One M4 screw holds a fan holder on top of a stack of thin fins. The fins cannot take a thread, so it needs an anchor, 30,000 a year.

Take the stack's top plane, where the holder lies, as datum. The top fin's upper face is 1.2 mm below it, and fins 0.3 mm thick follow at 1.5 mm pitch. Each has an 8 mm hole, drawn out on its rear side into a tip that reaches 6.3 mm from the axis and takes the solder paste. The anchor will be soldered in these holes. The screw's full thread spans 7.3 to 12.1 mm below datum, and its 2 mm wide point ends at 13.3 mm. A 5.2 mm collar on the holder reaches 1.2 mm down round the screw.

The screw's clamp force must not load the fins. The fitter lowers the holder without seeing the hole, so the point may arrive 2.5 mm off centre.

The clamp force should close between holder and anchor. I give the post an 11 mm flange, 1.2 mm thick, that sits on the top fin and ends level with the datum plane. The holder is pulled down on this flange, and the fins only locate it.

The body is 7.9 mm in diameter and reaches 14 mm below datum. It passes nine fins, each soldered to it with a close gap round some 250°, all but the side where the tip opens. Brass heads cold, takes a thread and, with nickel plating, solders well.

The mouth is 7.6 mm wide, so a 2 mm point is caught up to 2.8 mm off centre. It narrows to a 5.8 mm bore, which clears the holder's collar, and a second cone leads to the M4 thread. That thread runs from 7 to 14 mm deep, so all 4.8 mm of the screw's full thread engages.

The model, in CadQuery:

```python
"""Post."""

import cadquery as cq

solder_gap = 0.05
fin_t = 0.3
fin_pitch = 1.5
post_seat, post_l, post_bore, post_bore_l, post_mouth = 8, 14, 5.8, 7, 7.6
post_head, post_head_t = 11, fin_pitch - fin_t  # it sits on the top fin and ends level with the datum plane, z = 0
thread = 4


def post_profile(bore=thread):
    """Two funnels lead the top screw to the thread."""
    r, c, funnel = post_seat / 2 - solder_gap, 0.4, (post_mouth - post_bore) / 2
    outside = [(r - c, -post_l), (r, c - post_l), (r, -post_head_t), (post_head / 2, -post_head_t), (post_head / 2, 0)]
    inside = [(post_mouth / 2, 0), (post_bore / 2, -funnel), (post_bore / 2, (post_bore - thread) / 2 - post_bore_l), (bore / 2, (bore - thread) / 2 - post_bore_l)]
    return [(bore / 2, -post_l), *outside, *inside]


profile = post_profile()

body = cq.Workplane("XZ").polyline(profile).close().revolve(360, (0, 0, 0), (0, 1, 0))

result = body
```
